Design the top cover of an indoor cabinet that must keep out dust and splashed water (IP54). Dimensions are from the centre of the frame's top, which is 980 x 765.

- Four M12 lifting eyes screw into the frame's corners at x ±470, y ±362.5, and pass through the cover. The frame takes the lifting load.
- A foam frame, 915 x 700 outside, 10 wide and 4 thick, lies under the cover. It is to be squeezed by 25 to 40% all round.
- Nylon spacers 2.5 high and 12 across can stand on the frame outside the foam, and M12 washers 2.5 thick and 24 across round the eyes.
- The frame's rim takes 5.5 tapping screws 24 from its outer edges. Rim and corners are hollow, and open to the inside of the cabinet.
- The edges of the side panels rise round the cover and leave 982 between them.
- The cabinet holds 400 V switchgear. An earth strap from the frame ends on a stud M6 x 12, welded under the cover 360 to the left of the centre and 212.5 behind it.
- Yearly need: 300.

The side panels already stand up round the roof, so it needs no rim of its own. It is a flat painted plate of 980 x 765, laser cut, with 1 mm to spare at each side. Paint and nylon spacers part it from the frame, so it must have its earth stud, which isn't drawn here: it is welded on before painting, and masked.

What matters is an even squeeze of the foam. Spacers of 2.5 mm, and washers as thick under the cover at the eyes, take it from 4 to 2.5, or 37.5%. The four eyes alone would leave 940 mm of edge unheld, so ten screws stand between them: three along the front and rear, at x -235, 0 and 235, and two at each side, at y ±120. No two neighbouring fixings are then more than 243 mm apart, and a 2 mm sheet can stay flat without folds.

The screw holes are 6.6 and those for the eyes 13.5, because every thread is in the frame. They all lie outside the foam, so water that gets through them stays outside it too. But there it reaches the threads, which lead into the hollow frame and so into the cabinet. Screws and eyes must therefore be set with thread sealant.

The part in OpenSCAD (millimetres):

```openscad
// Roof. Lies level with the edges of the panels. The eye bolts and ten screws draw it down on spacers, which set the squeeze of its gasket. z = 0 is its underside, 2.5 above the frame's top.

$fn = 96;

eps = 0.01;
both = [-1, 1];
clear_6 = 6.6;
clear_12 = 13.5;
frame_x = 490;
frame_front = -375;
frame_rear = 390;
frame_depth = frame_rear - frame_front;
corner_thread = 20;
// between the eye bolts, just outside the gasket
roof_screw_x = [-235, 0, 235];
roof_screw_y = [-120, 120];
roof_screw_inset = 24;
door_sheet = 2;
corner_radius = 3;

roof_screws = [
    for (s = both, x = roof_screw_x) [x, s * (frame_depth / 2 - roof_screw_inset)],
    for (s = both, y = roof_screw_y) [s * (frame_x - roof_screw_inset), y]
];

// Round holes between two heights.
module holes(diameter, z, places = [[0, 0]]) {
    for (p = places)
        translate([p[0], p[1], z[0] - eps])
            cylinder(d = diameter, h = z[1] - z[0] + 2 * eps);
}

// Rectangular pad with rounded corners, between two heights.
module pad(size, z, radius) {
    translate([0, 0, z[0]])
        linear_extrude(z[1] - z[0])
            offset(r = radius)
                square([size[0] - 2 * radius, size[1] - 2 * radius], center = true);
}

difference() {
    pad([2 * frame_x, frame_depth], [0, door_sheet], corner_radius);
    holes(clear_12, [0, door_sheet],
          [for (x = both, y = both) [x * (frame_x - corner_thread), y * (frame_depth / 2 - corner_thread)]]);
    holes(clear_6, [0, door_sheet], roof_screws);
}
```
